- Under a runway joint, a column's head plate sticks out on both sides. This part props it from the column; two stand on each side.
- Datum: the corner between the column's face and the head plate's underside.
- Head plate: runs 275 mm out from the column, and 116 mm sideways past the outer face of each part.
- Load: each part takes 17.5 kN down, 215 mm out.
- The column's side is free for 600 mm below the plate.
- A crew slings the finished column, about 400 kg, by these parts, with shackles or hooks that need an 80 mm opening.
- Painted, in a dry hall.
- Needed: 192 a year.

A triangle of 12 mm S235 plate with an ear, laser cut, does this with one flat piece and straight welds. Its foot is 260 mm long, so it runs past the load at 215 mm, and the ear carries on past the plate's end. Its height is 230 mm. At the column 17.5 kN x 0.215 m = 3.8 kN·m gives about 36 N/mm² in the 12 x 230 section.

The 80 mm sling eye sits in the ear, 360 mm out and 65 mm down, with at least 25 mm of steel round it. If only two of the four eyes carry the 400 kg, each takes 2 kN, 85 mm past the plate's end. This gives about 5 N/mm² in the ear's 12 x 130 section, far below yield.

The ear gives the slings a free way up. With an eye under the head plate, every sling leg on an upright column would bend round the plate's square edge, which can cut it. From the eye's middle it is 85 mm up to the top of the 20 mm plate. Over that height a leg at 30° from upright leans in by 49 mm, so its middle passes 36 mm clear of the plate's end. The legs must lean no further than that. The ear rises no higher than the plate's underside, so it stays clear of the runway.

The sharp tip at the column is cut to 8 mm, since a feather edge would melt away under the weld.

The model, in OpenSCAD:

```openscad
// Head gusset, drawn upside down: x runs out from the column, y down from the head plate's underside.

$fn = 96;

gusset_t = 12;
gusset_toe = 8;
head_gusset = [260, 230];  // in pairs under a splice; the column is slung by the eyes, past the head plate's end
head_gusset_eye = 80;
head_gusset_eye_at = [360, 65];
head_gusset_ear = head_gusset_eye_at[1];  // radius round the eye; the ear's edge is then in line with the foot

module gusset(foot, height) {
    polygon([[0, 0], [foot, 0], [foot, gusset_toe], [gusset_toe, height], [0, height]]);
}

module ear() {
    square([head_gusset_eye_at[0], 2 * head_gusset_ear]);
    translate(head_gusset_eye_at) circle(head_gusset_ear);
}

linear_extrude(gusset_t, center = true)
    difference() {
        union() {
            gusset(head_gusset[0], head_gusset[1]);
            ear();
        }
        translate(head_gusset_eye_at) circle(d = head_gusset_eye);
    }
```
